A small plug valve shuts off the spray of a washing drone. Please design the seat that seals against its plug.

Datum: the plug's axis, heights measured square to it. The plug is stainless steel, 9.95 mm in diameter, with a 4.5 mm side port. It turns 72 degrees.

The seat slides in an 8 mm bore that leads straight to the plug. The bore widens from a height of 7.7 mm. A fixed plate closes the space at 13.3 mm. A coil spring, 6.8 mm outside with 0.5 mm wire and about 4.9 mm long as fitted, stands between plate and seat and gives 3.7 N. An O-ring 6.5 × 1 has to seal the seat in its bore.

Water with detergent comes from the spring's side at up to 7 bar. A small servo turns the plug, so friction must stay low. One per aircraft, 40 a year.

Low friction against steel, in detergent and without grease, points to PTFE. It is also soft enough to bed itself to the plug. It is turned from rod, and the saddle is then cut across its end to 10 mm diameter.

The seat is 7.95 mm across, so it can slide and follow the plug as it wears. When the valve is shut, water presses on the ring between bore and port: about 34 mm² × 0.7 MPa = 24 N at most. The spring's 3.7 N keeps it closed at low pressure.

The through bore is 4.5 mm, like the port, so it is no tighter than the plug. The saddle's sealing land is 1.4 mm wide at its narrowest.

The O-ring groove is centred at 6.6 mm, which keeps the ring wholly inside the 8 mm bore. At 8.4 mm a shoulder carries the spring, and a neck of 5.6 mm centres it.

The model, in OpenSCAD:

```openscad
// Valve seat. A saddle that its spring and the water press on the plug; z = 0 is the plug's axis.

$fn = 96;

PLUG_D = 10;

// from the plug's axis
SEAT_BORE = 8;
SEAT_LOW = 3.4;
SEAT_RING = 6.6;
SEAT_TOP = 8.4;

SEAT_NECK = 5.6;
SEAT_END = SEAT_TOP + 0.8;

// for the O-ring cord of 1
GROOVE_WIDTH = 1.3;
GROOVE_DEPTH = 0.75;

PLUG_PORT_D = 4.5;
SEAT_D = SEAT_BORE - 0.05;
SEAT_PROFILE = [
    [SEAT_D / 2, SEAT_LOW],
    [SEAT_D / 2, SEAT_TOP - 0.3],
    [SEAT_D / 2 - 0.3, SEAT_TOP],
    [SEAT_NECK / 2, SEAT_TOP],
    [SEAT_NECK / 2, SEAT_END]
];

module ring(outer, bore, z0, z1) {
    rotate_extrude()
        translate([bore / 2, z0])
            square([(outer - bore) / 2, z1 - z0]);
}

module ring_groove(d, z) {
    ring(d + 1, d - 2 * GROOVE_DEPTH, z - GROOVE_WIDTH / 2, z + GROOVE_WIDTH / 2);
}

difference() {
    rotate_extrude()
        polygon(concat(
            [[PLUG_PORT_D / 2, SEAT_LOW]],
            SEAT_PROFILE,
            [[PLUG_PORT_D / 2, SEAT_END]]
        ));
    ring_groove(SEAT_D, SEAT_RING);
    rotate([0, 90, 0])
        cylinder(d = PLUG_D, h = 2 * SEAT_D, center = true);
}
```
